A ratchet wrench holds its socket with a ball in the driving square. This part locks the ball outward, and frees it when a thumb presses the far end. Heights are from the square's tip.

- Bore: Ø4 up to 12.5, Ø5.3 up to 16.4, Ø6.1 up to 19.35, then a thumb dish up to 20.85.
- Ball: Ø4.5, centred at height 5. A rim stops it with its centre 3.5 from the axis. It must be able to move in by at least 1.0, and come out again on release.
- A pull on the socket must not push the ball in.
- Spring: Ø5.1 outside, Ø4.1 inside, 9.6 long free, 1.59 N/mm, 3.0 when solid; it stands on the step at 12.5.
- Thumb force up to 15 N.
- Nothing may stand above 25, or below the tip when pressed.
- Oily hands, some grit.
- 8,000 a year.

Locking and freeing the ball take two slopes in one pocket. The first rises at 7 degrees to the axis. It locks itself as long as friction on ball and bore exceeds about 0.06, so the socket cannot push the ball back. The second, at about 46 degrees, lets the ball sink 1.2 mm, and throws it out again on release.

The pocket is milled straight across with the ball's own radius, and half of the 3.88 mm pin remains at its deepest point. Its lower end meets the ball, which stops the pin from rising out.

The button is 5.98 mm across and 3.6 mm high, with its top at 22.4 mm. Its underside rests at 18.8 mm and bottoms at 16.4 mm, a stroke of 2.4 mm. The spring force goes from 5.2 to 9.1 N. The pin's end rests 2.4 mm inside the tip and comes just flush.

It is turned from 42CrMo4 bar, hardened against the ball's pressure and blackened.

CAD program (FreeCAD, mm):

```python
"""Release pin, at rest. z = 0 lies 16 mm above the square's tip, from which the brief's heights count."""

import FreeCAD as App
import Part
from FreeCAD import Vector

HEIGHT = 22.4
PLAY = 0.12
EDGE = 0.3
SQUARE = 9.5
SQUARE_L = 10.5
BALL_SET = 5.5
SHOULDER_Z = -5.5
TIP_Z, BALL_Z = SHOULDER_Z - SQUARE_L, SHOULDER_Z - BALL_SET
BALL_D = 4.5
BALL_PROUD = 1
BALL_Y = SQUARE / 2 + BALL_PROUD - BALL_D / 2
BUTTON_BORE = 6.1
PIN_BORE = 4
BUTTON_D, BUTTON_R, BUTTON_TOP = BUTTON_BORE - PLAY, 0.5, TIP_Z + HEIGHT
BUTTON_H, STROKE, SINK = 3.6, 2.4, 1.2  # the ball is flush 0.3 before the button bottoms
BUTTON_Z, PIN_D, PIN_END = BUTTON_TOP - BUTTON_H, PIN_BORE - PLAY, TIP_Z + STROKE
RAMP = [(0, 0), (0.16, 1.3), (SINK, STROKE - 0.1), (SINK, STROKE + 0.2)]


def ball_path():
    """The centre line of the pin's pocket, as (y, z), closed outside the pin."""
    return [(sink - BALL_Y, BALL_Z + rise) for sink, rise in RAMP] + [(-SQUARE, BALL_Z + RAMP[-1][1]), (-SQUARE, BALL_Z)]


stem = Part.makeCylinder(PIN_D / 2, BUTTON_Z - PIN_END, Vector(0, 0, PIN_END))
end_edge = min(stem.Edges, key=lambda e: e.CenterOfMass.z)
stem = stem.makeChamfer(EDGE, [end_edge])

button = Part.makeCylinder(BUTTON_D / 2, BUTTON_H, Vector(0, 0, BUTTON_Z))
top_edge = max(button.Edges, key=lambda e: e.CenterOfMass.z)
button = button.makeFillet(BUTTON_R, [top_edge])

pin = stem.fuse(button)

# the pocket's lower end meets the ball, and so stops the pin
points = [Vector(-PIN_D, y, z) for y, z in ball_path()]
profile = Part.Face(Part.makePolygon(points + points[:1]))
pocket = profile.makeOffset2D(BALL_D / 2).extrude(Vector(2 * PIN_D, 0, 0))

result = pin.cut(pocket).removeSplitter()
Part.show(result)
```
